A thick bundle of cables and hoses runs along a robot's arm inside a rubber cushion. Something has to hold the cushion down at four stations, without cutting into it. Design that holder, 4,000 a year.

Take the mounting face as zero height and the bundle's axis as zero across.

- The cushion lies on the face. Its waist is 54 mm in diameter and 36.4 mm long between two raised rims; it should be squeezed by about 0.2 mm.
- On one side the face has an M6 thread 40.8 mm from the axis.
- On the other side a smaller bundle lies under a bracket of its own. The bracket's flat top is 45.6 mm high, and an M6 stud rises from it 48.6 mm from the axis.
- The holder must come off without disturbing the small bundle.
- Each station bears about 50 N of harness at rest, and more when the arm moves.
- Welding spatter and splashed water reach it, and hands do too.

One strip can do this: a foot on the face, an arch over the cushion, and a tail on the neighbouring bracket. It is 36 mm wide, so it drops into the waist, and the rims stop the bundle from sliding along.

The arch is bent to an inside radius of 26.8 mm against the cushion's 27, which gives the squeeze. It turns 126° in all, past the top and down at 36°. A short slope and a counter-bend bring it level at 45.6 mm, flat on the bracket's top.

Both holes are 7 mm for M6, which takes up the scatter of three bends. A screw holds the foot and a nut the tail, so the strip lifts off while the small bundle stays held.

2 mm of DC01 bends to these radii without cracking and is ample for the load. At 4,000 a year laser cutting and a press brake with a radius tool for the arch are enough. The tail's corners are rounded, and zinc plating keeps rust off. The foot's two free corners are rounded to 3 mm like the tail's, as a hand could catch on square ones, and all edges are deburred before plating.

The model, in build123d:

```python
"""Saddle clamp. The mounting face is z = 0, but y counts from the foot's free end: the bundle's axis runs along x at y = 48.8, z = 26.8."""

import math
from typing import NamedTuple
from build123d import *

X = Vector(1, 0, 0)
Z = Vector(0, 0, 1)


def polar(r, angle):
    return r * math.cos(math.radians(angle)), r * math.sin(math.radians(angle))


class Panel(NamedTuple):
    """A flat of a sheet piece: corners (x, y[, radius]), holes (x, y, d), windows, flaps and threads (x, y, M): M6 in clinch nuts, smaller ones tapped."""
    corners: list
    holes: list = ()
    windows: list = ()
    flaps: list = ()
    taps: list = ()


class Flap(NamedTuple):
    """A panel bent off the edge a to b, to the left of it; its own x runs from a along that edge."""
    a: tuple
    b: tuple
    angle: float
    panel: Panel
    radius: float = 3


def oblong(x0, y0, x1, y1, r=0):
    return [(x0, y0, r), (x1, y0, r), (x1, y1, r), (x0, y1, r)]


def tab(width, length, r=4):
    return [(0, 0), (width, 0), (width, length, r), (0, length, r)]


SHEET = 3
CLINCH_M = 6
CLINCH_HOLE = 8.7
BIG_BUNDLE = 45
SMALL_BUNDLE = 35
SLEEVE_WALL = 6
SADDLE_WIDE = 36
SADDLE_SHEET = 2
SLEEVE_WAIST = 1.5
SLEEVE_SQUEEZE = 0.2
BIG_R, SMALL_R = (d / 2 + SLEEVE_WALL - SLEEVE_WAIST - SLEEVE_SQUEEZE for d in (BIG_BUNDLE, SMALL_BUNDLE))
BUNDLE_GAP = BIG_R + SMALL_R


def outline(corners):
    """A flat face through corners (x, y) or (x, y, radius)."""
    ends = []
    for before, corner, after in zip([corners[-1], *corners], corners, [*corners[1:], corners[0]]):
        at, r = Vector(*corner[:2]), corner[2] if len(corner) > 2 else 0
        u, v = (Vector(*before[:2]) - at).normalized(), (Vector(*after[:2]) - at).normalized()
        half = math.radians(u.get_angle(v)) / 2
        ends.append((at + u * r / math.tan(half), at + (u + v).normalized() * (r / math.sin(half) - r), at + v * r / math.tan(half)) if r else (at,))
    edges = []
    for here, there in zip(ends, [*ends[1:], ends[0]]):
        if len(here) > 1:
            edges.append(Edge.make_three_point_arc(*here))
        if (there[0] - here[-1]).length > 1e-4:
            edges.append(Edge.make_line(here[-1], there[0]))
    face = Face(Wire(edges))
    return face if face.normal_at().Z > 0 else outline(corners[::-1])


def panel_face(panel, tapped=True):
    threaded = [(x, y, CLINCH_HOLE if m == CLINCH_M else m) for x, y, m in panel.taps if tapped or m == CLINCH_M]
    holes = [Wire.make_circle(d / 2, Plane((x, y, 0))) for x, y, d in [*panel.holes, *threaded]]
    return Face(outline(panel.corners).outer_wire(), holes + [outline(w).outer_wire() for w in panel.windows])


def flap_edge(flap):
    return Plane(Vector(*flap.a), Vector(*flap.b) - Vector(*flap.a), Z).location


def flap_place(flap, thick=SHEET):
    """Where a flap's panel lies in its parent's coordinates once it is bent."""
    centre = thick + flap.radius if flap.angle > 0 else -flap.radius
    return flap_edge(flap) * Pos(0, 0, centre) * Rot(flap.angle, 0, 0) * Pos(0, 0, -centre)


def folded(panel, thick=SHEET, place=Location()):
    """The flats and bends of a sheet piece."""
    solids = [place * Solid.extrude(panel_face(panel), Z * thick)]
    for flap in panel.flaps:
        centre = thick + flap.radius if flap.angle > 0 else -flap.radius
        section = Plane.XZ * outline(oblong(0, 0, math.dist(flap.a, flap.b), thick))
        solids.append(place * flap_edge(flap) * Solid.revolve(section, abs(flap.angle), Axis((0, 0, centre), X * flap.angle)))
        solids += folded(flap.panel, thick, place * flap_place(flap, thick))
    return solids


def strip(width, first, *legs):
    """A strip folded leg after leg: first is (length, holes), each further leg (angle, radius, length, holes)."""
    length, holes = first
    flaps = [Flap((0, length), (width, length), legs[0][0], strip(width, legs[0][2:], *legs[1:]), legs[0][1])] if legs else []
    return Panel(tab(width, length, 0 if legs else 3), holes, flaps=flaps)


TREAD_TOP, ARCH_FALL = 2 * SMALL_R + SADDLE_SHEET, 36
ARCH_HIGH, ARCH_ACROSS = polar(BIG_R + 4, ARCH_FALL)
ARCH_RUN = (BIG_R - 4 + ARCH_HIGH - TREAD_TOP) / math.sin(math.radians(ARCH_FALL))
ARCH_TREAD = BUNDLE_GAP - ARCH_ACROSS - polar(ARCH_RUN, ARCH_FALL)[0]
SADDLE_STRIP = strip(SADDLE_WIDE, (18, [(SADDLE_WIDE / 2, 8, 7)]), (90, 2, BIG_R - 4, ()), (-90 - ARCH_FALL, BIG_R, ARCH_RUN, ()),
                     (ARCH_FALL, 2, ARCH_TREAD + 13, [(SADDLE_WIDE / 2, ARCH_TREAD, 7)]))
# Hands reach the foot's free corners too, so they are rounded like the tail's
panel = SADDLE_STRIP._replace(corners=[(0, 0, 3), (SADDLE_WIDE, 0, 3), *SADDLE_STRIP.corners[2:]])
thick = SADDLE_SHEET

with BuildPart() as piece:
    add(folded(panel, thick))

result = piece.part
```
